In a half-full drawer, hanging files slump and slide about. A movable divider that hangs among them holds them together.

- It hangs on the drawer's two file rails. These are 2.4 mm thick, at 330 mm centres, with 327.6 mm between their inner faces.
- It must slide along them by hand, without coming off sideways and without much rocking.
- The drawer's bottom is 256 mm below the rails' upper edges.
- Above the rails, 20 mm of height is free, and 350 mm of width.
- Files lean on it with a few newtons; hands brush against its edges.
- One per cabinet, 4,000 a year.

It is an office plate that mustn't bend when files lean on it, so I fold it from one piece of 0.8 mm DC01, laser cut and powder coated. No moving parts are needed.

The plate is 324 mm wide, which leaves 1.8 mm to each rail. That play lets it slide but keeps it from wandering sideways off the rails. It hangs 240 mm down, as deep as the files, and ends 16 mm above the drawer's bottom.

At the top the sheet turns back 20 mm, which stiffens the plate across its width. From there a skid reaches over each rail. The skids are 10 mm wide and cover the rail's full thickness. They are 40 mm long, 20 mm to each side of the bend, so the plate rests on a length of rail and doesn't rock on a point.

The lower corners have a 5 mm radius, and the skids' corners 2 mm, for hands and paper.

CAD program (CadQuery, mm):

```python
"""File divider. It hangs on the rails by two skids, and slides along with the files."""

import cadquery as cq

T = 0.8
R = 2 * T
RAIL_SPAN = 330
HANGER_W = 20
HANGER_H = 240
SKID_W = 10

x = RAIL_SPAN / 2 - 3

# Folded sheet, with the lower corners rounded
plate = (
    cq.Workplane("YZ")
    .moveTo(HANGER_W, T)
    .lineTo(R, T)
    .tangentArcPoint((0, T - R), relative=False)
    .lineTo(0, -HANGER_H)
    .lineTo(T, -HANGER_H)
    .lineTo(T, T - R)
    .tangentArcPoint((R, 0), relative=False)
    .lineTo(HANGER_W, 0)
    .close()
    .extrude(x, both=True)
    .edges("|Y and <Z")
    .fillet(5)
)

# Flange that joins the skids to the sheet
flange = (
    cq.Workplane("XY")
    .center(0, HANGER_W / 2 + R)
    .rect(RAIL_SPAN + SKID_W, HANGER_W - 2 * R)
    .extrude(T)
)

skids = (
    cq.Workplane("XY")
    .rarray(2 * (x + T) + SKID_W, 1, 2, 1)
    .rect(SKID_W, 2 * HANGER_W)
    .extrude(T)
    .edges("|Z")
    .fillet(2)
)

result = plate.union(flange).union(skids)
```
